The rear half of a split, heated mould for a starch pocket. It stays on the frame while a front half and a lid move away. Datum: parting plane x = 0, rearward positive; y across; top face z = 0.

- Cavity: a lens 94 × 57 at the top and 63 × 37 at z -108, centred on y = 6. Its tips are rounded at 7. The centres of these rounds at the top lie at x 15, y 43 and x -15, y -31; at z -108 they lie at x 15, y 25.5 and x -15, y -13.5.
- The mould is 175 wide and 140 high. The lid covers it back to x 72 and has 6 mm pins at x 65, y ±76.
- The front half meets it at x 0, and has a horn 15 long, from y 6.2 to 60 and down to z -116. A silicone tube, 5 across, seals this joint.
- Carrier face at x 48, with M5 screws at y ±24, z -42 and -96, through 12 mm ceramic spacers 6 long.
- Behind the mould, plastic covers begin at x 74 and reach y 54 on one side; keep 16 of air. Beneath it, their roof rises rearward at 21° from z -163 at x 0; keep 14 of air.
- Two 10 × 100 heaters, each with an M4 retaining screw; a thermal fuse 6 × 25, a thermocouple 3 × 30 with an M3 screw, and an M4 earth screw.
- 210 °C, 650 N of steam force rearward.
- Food contact; ten a year.

Heat must spread quickly and the piece must stay light, so it is milled from 6061. The back follows the cavity: 44 mm thick in the middle, 25 mm further out and 12 mm at the edges, with a pocket behind the cavity to save metal that would need heating.

The centres of the lens's tip rounds lie 15 mm either side of the parting plane. A flat joint would trap the shell, so the face has a 15 mm horn on one side and a matching recess on the other.

A U-shaped seal groove, 4.8 × 4.2 mm, surrounds the cavity, with an overflow gutter outside it. Both heaters enter from below, beside the cavity. The spacers sit 2 mm deep in counterbores, which leaves a 4 mm gap to the carrier.

A 6 mm flange at the top carries the lid. It is notched to x = 58, 16 mm from the covers. The pins' holes are 6.8 mm, with room for heat growth.

The model, in CadQuery:

```python
"""Fixed half."""

import math
import cadquery as cq

SIDES = (-1, 1)  # near, far
PITCH = {3: 0.5, 4: 0.7, 5: 0.8, 6: 1, 8: 1.25, 10: 1.5}
LEAD_IN = 0.3
CORNER = 6.5  # inside corners of deep pockets
HALF_W = 54
THROAT_X = 74
MOULD_TOP, MOULD_H, MOULD_W, MOULD_REAR, FLANGE_T, PLATE_T = 304, 140, 175, 72, 6, 12
EDGE = MOULD_W / 2
CAVITY_Y = 6
CAVITY_H = 108
CAVITY_TIP_R = 7
CAVITY_FLOOR_R = 5
HORN_H, HORN_NEAR, HORN_FAR, HORN_Z, HORN_R, HORN_PLAY, HORN_LEAD_IN = 15, -45, 60, -116, 6, 0.4, 1
MOUTH, FLOOR = (37, 28.5), (19.5, 18.5)  # the lens: its tips from the middle along y, and its half thickness
GROOVE_W = 4.8
GROOVE_H = 4.2
GUTTER_W = 5.5
SEAL_U, GUTTER_U = (64.5, -123, 12), (77, -133, 24)  # half width, bottom, corner
BACK_STEPS = [(64, 25), (44, 44)]  # half width and thickness of the fixed half
BACK_POCKET, BACK_FLOOR = (14, -116, -10), 33  # half width, bottom, top; less metal to heat
REBATE_X, REBATE_Z = 21, -130  # the rebate keeps the hot half 14 above the covers' roof
HEAT_GAP = 16  # of air between the polycarbonate covers and the hot rear edges of lid and flange
NOTCH_X, FLANGE_NOTCH_Y = THROAT_X - HEAT_GAP, 62  # both are notched round the covers
FAR_NOTCH_Y = HALF_W + HEAT_GAP
HEATER_D = 10
HEATER_L = 100
FUSE_D = 6
FUSE_L = 25
PROBE_D = 3
PROBE_LONG = 30
PROBE_SCREW = 8
LID_PINS = [(65, s * 76) for s in SIDES]
LID_PIN_HOLE = 6.8
SPACER_T = 4
SPACER_D = 12
SPACER_L = 6
MOUNT_SCREWS = [(s * 24, z) for s in SIDES for z in (208, 262)]

# the heating zone, in (y, x) on the underside
HEATERS = [(s * 36, 32) for s in SIDES]
RETAINERS = [(s * 27, 32) for s in SIDES]
FUSE = (19.5, 32)
EARTH = (-15, 37.5)
PROBE = (-9, 27.5)


def tongue(near, far, bottom, radius, thickness, top=0):
    """A block on the parting plane, with its two lower corners rounded."""
    return (
        cq.Workplane("YZ", origin=(0, (near + far) / 2, (bottom + top) / 2))
        .rect(far - near, top - bottom)
        .extrude(thickness)
        .edges("|X and <Z")
        .fillet(radius)
    )


def u_groove(half, bottom, radius, width):
    """A groove of even width along a U that is open at the top."""
    outer, inner = [
        tongue(-half - w, half + w, bottom - w, radius + w, GROOVE_H, top=20)
        for w in (width / 2, -width / 2)
    ]
    return outer.cut(inner)


def lens(reach, half, z):
    """The cavity's section: two flat arcs between round tips, which lie on the two steps of the parting."""
    long, tip = math.hypot(HORN_H, reach), CAVITY_TIP_R
    radius = (long ** 2 + half ** 2 - tip ** 2) / (2 * (half - tip))
    x, y = long * radius / (radius - tip), (radius - half) * tip / (radius - tip)
    return (
        cq.Workplane(cq.Plane(origin=(0, CAVITY_Y, z), xDir=(HORN_H, reach, 0), normal=(0, 0, 1)))
        .moveTo(-x, -y)
        .threePointArc((0, -half), (x, -y))
        .threePointArc((long + tip, 0), (x, y))
        .threePointArc((0, half), (-x, y))
        .threePointArc((-long - tip, 0), (-x, -y))
        .close()
        .val()
    )


def seat(part, face, points, d, depth):
    """A bore that fits something, with its lead-in."""
    return part.copyWorkplane(face).pushPoints(points).cskHole(d, d + 2 * LEAD_IN, 90, depth)


def tap(part, face, points, d, depth):
    """A blind thread; the drill goes two pitches deeper."""
    pitch = PITCH[d]
    return part.copyWorkplane(face).pushPoints(points).cboreHole(d - pitch, d, depth, depth + 2 * pitch)


# plate and flange
half = (
    cq.Workplane("XZ")
    .polyline([(0, 0), (0, -MOULD_H), (PLATE_T, -MOULD_H), (PLATE_T, -FLANGE_T), (MOULD_REAR, -FLANGE_T), (MOULD_REAR, 0)])
    .close()
    .extrude(EDGE, both=True)
)
for width, thickness in BACK_STEPS:
    under_flange = cq.selectors.BoxSelector(
        (-1, -width - 1, -FLANGE_T - 1), (thickness + 1, width + 1, -FLANGE_T + 1)
    )
    step = (
        cq.Workplane("YZ")
        .polyline([
            (width, -MOULD_H), (width, -FLANGE_T), (EDGE, -FLANGE_T), (EDGE, 0),
            (-EDGE, 0), (-EDGE, -FLANGE_T), (-width, -FLANGE_T), (-width, -MOULD_H),
        ])
        .close()
        .extrude(thickness)
        .edges("|X")
        .edges(under_flange)
        .fillet(CORNER)
    )
    half = half.union(step)

# rebate, and notch round the covers
half = half.cut(
    cq.Workplane(origin=(REBATE_X, 0, REBATE_Z - MOULD_H))
    .box(MOULD_REAR, MOULD_W, MOULD_H, centered=(False, True, False))
)
half = half.cut(
    cq.Workplane(origin=(NOTCH_X, -FLANGE_NOTCH_Y, -FLANGE_T))
    .box(MOULD_REAR, FLANGE_NOTCH_Y + FAR_NOTCH_Y, FLANGE_T, centered=False)
)

# the horn at one tip of the lens, with its lead-in, and the recess beside it for the other half's horn
between = CAVITY_Y - HORN_PLAY / 2
horn = (
    tongue(HORN_NEAR, between, HORN_Z, HORN_R, -HORN_H)
    .faces("<X")
    .edges("not >Z")
    .chamfer(HORN_LEAD_IN)
)
recess = tongue(between, HORN_FAR + HORN_PLAY, HORN_Z - HORN_PLAY, HORN_R, HORN_H)
cavity = (
    cq.Workplane(obj=cq.Solid.makeLoft([lens(*MOUTH, 0), lens(*FLOOR, -CAVITY_H)], True))
    .faces("<Z")
    .edges()
    .fillet(CAVITY_FLOOR_R)
)
half = half.union(horn).cut(recess).cut(cavity)

# pocket in the back
pocket_half, pocket_bottom, pocket_top = BACK_POCKET
half = half.cut(
    cq.Workplane("YZ", origin=(BACK_FLOOR, 0, (pocket_bottom + pocket_top) / 2))
    .rect(2 * pocket_half, pocket_top - pocket_bottom)
    .extrude(MOULD_REAR)
    .edges("|X")
    .fillet(CORNER)
)

# seal groove and gutter
half = half.cut(u_groove(*SEAL_U, GROOVE_W)).cut(u_groove(*GUTTER_U, GUTTER_W))

# lid pins
half = seat(half, cq.Workplane("XY"), LID_PINS, LID_PIN_HOLE, FLANGE_T)

# mounting screws and their spacers
back = cq.Workplane("YZ", origin=(BACK_STEPS[-1][1], 0, 0))
mounts = [(y, z - MOULD_TOP) for y, z in MOUNT_SCREWS]
half = tap(half, back, mounts, 5, 12)
half = half.copyWorkplane(back).pushPoints(mounts).hole(SPACER_D + 0.1, SPACER_L - SPACER_T)

# heaters, thermal fuse, thermocouple and their screws
underside = cq.Workplane("YX", origin=(0, 0, REBATE_Z))
half = seat(half, underside, HEATERS, HEATER_D, HEATER_L + 0.5)
half = seat(half, underside, [FUSE], FUSE_D + 0.1, FUSE_L + 0.5)
half = half.copyWorkplane(underside).pushPoints([PROBE]).hole(PROBE_D + 0.1, PROBE_LONG + 0.5)
half = tap(half, underside, [*RETAINERS, EARTH], 4, 8.5)
half = tap(half, underside, [(PROBE[0] - PROBE_SCREW, PROBE[1])], 3, 7.5)

result = half
```
